- Turns the lead screw of a microscope drive; three per microscope, 600 a year.
- Datum: its lower face, which runs on a 7 mm steel washer under up to 40 N.
- Lead screw: M3 x 25 hexagon bolt, 5.5 mm across flats, head 2 mm high. It must turn with the gear, and its tip must end 17 to 20 mm below the datum.
- Pinion: 12 teeth, module 1.125, 20°, profile shift +0.2, axis 20.25 mm away, driven with 34 N mm. It has a 16.3 mm flange from 1.5 to 2.3 mm above the datum, and a collar that overhangs the gear's teeth from 8.9 mm up.
- Ratio 2:1. Both parts are printed, so the mesh needs 0.3 mm of backlash.
- The motor's face is 13.1 mm above the datum and covers the gear's axis. Side walls leave a 31.5 mm bore.
- Slow, intermittent turning in dry rooms.

Two to one on a 12-tooth pinion gives 24 teeth, with a shift of −0.2 to suit the 20.25 mm centres. The tooth force is small, 34 / 6.75 = 5 N, so solid PLA will do. It is printed thrust face down in 0.15 mm layers, with each tooth 0.15 mm thin as its half of the backlash.

The bolt's head drops into a hexagon pocket, 5.46 mm across flats for a push fit. Its seat is 6 mm up, which puts the tip of the 25 mm bolt 19 mm below the face. A 9.5 mm hub surrounds the pocket and ends at 12.6 mm, 0.5 mm short of the motor.

The teeth end at 8.5 mm, below the pinion's collar. From 9.5 mm radius the underside rises as a cone of about 40°, which clears the pinion's flange by roughly 0.4 mm and still prints without support.

The model, in CadQuery:

```python
"""Gear."""

from math import acos, cos, pi, radians, sin, tan
import cadquery as cq

HOUSING_H = 31.5
MODULE = 1.125
GEAR_TEETH = 24
SHIFT = 0.2
BACKLASH = 0.3
WASHER_T, GEAR_H, HEAD_SEAT = 0.5, 8.5, 6
GEAR_Z = HOUSING_H + 2 * WASHER_T
MOTOR_Z = 45.6
NUT_AF = 5.5
PRESS = 0.04


def gear_outline(teeth, shift):
    """Involute teeth at 20 degrees, the first on +x."""
    pitch = MODULE * teeth / 2
    base, root, tip = pitch * cos(radians(20)), pitch - MODULE * (1.25 - shift), pitch + MODULE * (1 + shift)
    involute = lambda r: tan(acos(base / r)) - acos(base / r)
    half = (MODULE * (pi / 2 + 2 * shift * tan(radians(20))) - BACKLASH / 2) / (2 * pitch) + involute(pitch)
    at = lambda r, a: (r * cos(a), r * sin(a))
    radii = [base + (tip - base) * (k / 4) ** 1.5 for k in range(5)]
    step = 2 * pi / teeth
    sketch = cq.Workplane("XY").moveTo(*at(root, -half))
    for k in range(teeth):
        a = k * step
        rising, falling = ([at(r, a + s * (half - involute(r))) for r in radii] for s in (-1, 1))
        falling.reverse()
        sketch = (
            sketch.lineTo(*rising[0])
            .spline(rising[1:], includeCurrent=True)
            .lineTo(*falling[0])
            .spline(falling[1:], includeCurrent=True)
            .lineTo(*at(root, a + half))
            .lineTo(*at(root, a + step - half))
        )
    return sketch.close()


top = MOTOR_Z - GEAR_Z - 0.5

recess = (
    cq.Workplane("XZ")
    .polyline([(9.5, 0), (16, 0), (16, 6), (9.5, 0.6)])
    .close()
    .revolve(360, (0, 0, 0), (0, 1, 0))
)
# hub, just clear of the motor
hub = cq.Workplane("XY", origin=(0, 0, GEAR_H)).circle(9.5 / 2).extrude(top - GEAR_H)
# bed for the bolt's head
bed = (
    cq.Workplane("XY", origin=(0, 0, HEAD_SEAT))
    .polygon(6, (NUT_AF - PRESS) / cos(pi / 6))
    .extrude(top - HEAD_SEAT)
)
bore = cq.Workplane("XY").circle(3.2 / 2).extrude(HEAD_SEAT)

result = (
    gear_outline(GEAR_TEETH, -SHIFT)
    .extrude(GEAR_H)
    .cut(recess)
    .union(hub)
    .cut(bed)
    .cut(bore)
)
```
